A model airplane of 0.63 kg rolls on one wheel, half sunk in its foam belly. Foam can't carry an axle or stand up to grit, so the wheel needs a housing. The fuselage is two shells that are joined on the wheel's mid-plane, and each shell gets one piece. If both pieces can be identical, so much the better: that makes 40,000 a year.

From the axle's centre: the wheel is 50 mm across and 14 mm wide, and its hub is 16.6 mm long. It turns on a fixed steel pin of 3 × 26 mm. The belly's surface is 6.6 mm below the axle. Above the axle there is room within a radius of 32 mm, and sideways 18 mm from the mid-plane. A hard landing puts 31 N on the wheel. Expect wet grass and grit.

Each piece is a dish in injection-moulded ABS, which glues well and sheds water. It is symmetrical fore and aft, so the same piece turned round serves the other shell, and one mould makes both.

The outline is a half circle of 57 mm with straight sides down to the belly, 6.6 mm below the axle. With a wall of 1.3 mm the wheel has about 2 mm free at its crown and 1.7 mm on each side, enough for wet grass to pass. The dish is 10 mm deep, so the hub has 0.4 mm of play at each end.

A boss of 6 mm on the outside holds the pin in a blind bore. The two bores together are 26.2 mm deep, so closing the shells traps the pin. Half the landing load on 3.9 mm of bore gives 15.5 / (3 × 3.9) = 1.3 MPa. A small countersink leads the pin in. Outer corners are rounded by 3 mm to spare the foam.

The part in CadQuery (millimetres):

```python
"""Wheel well. One of two like halves: Z along the axle, Y up."""

import cadquery as cq

WHEEL_D = 50
WELL_L, WELL_W, WELL_MOUTH, WELL_WALL = 57, 20, 18.4, 1.3
AXLE_D, AXLE_L, AXLE_BOSS = 3, 26, 6


def up_from(z):
    return cq.Workplane("XY", origin=(0, 0, z))


def well_outline(inset=0, mouth=WELL_MOUTH - WHEEL_D / 2):
    """The wheel well from the side, about the axle."""
    r = WELL_L / 2 - inset
    return (
        cq.Workplane("XY")
        .moveTo(r, 0)
        .threePointArc((0, r), (-r, 0))
        .lineTo(-r, mouth)
        .lineTo(r, mouth)
        .close()
    )


def well_room():
    room = well_outline(WELL_WALL, -12).extrude(WELL_W / 2 - WELL_WALL, taper=1)
    return room.faces(">Z").edges("not <Y").fillet(1.7)


well = well_outline().extrude(WELL_W / 2, taper=1)
well = well.faces(">Z").edges("not <Y").fillet(3)
well = well.cut(well_room())

boss = up_from(WELL_W / 2).circle(AXLE_BOSS / 2).extrude(AXLE_L / 2 + 1.3 - WELL_W / 2, taper=1)
well = well.union(boss)
well = well.edges(cq.selectors.NearestToPointSelector((0, 0, WELL_W / 2))).fillet(0.4)

well = well.cut(up_from(0).circle((AXLE_D + 0.15) / 2).extrude(AXLE_L / 2 + 0.1))
lead_in = cq.Solid.makeCone(
    (AXLE_D + 1) / 2, (AXLE_D + 1) / 2 - 0.5, 0.5, pnt=cq.Vector(0, 0, WELL_W / 2 - WELL_WALL)
)
well = well.cut(cq.Workplane(obj=lead_in))

result = well
```
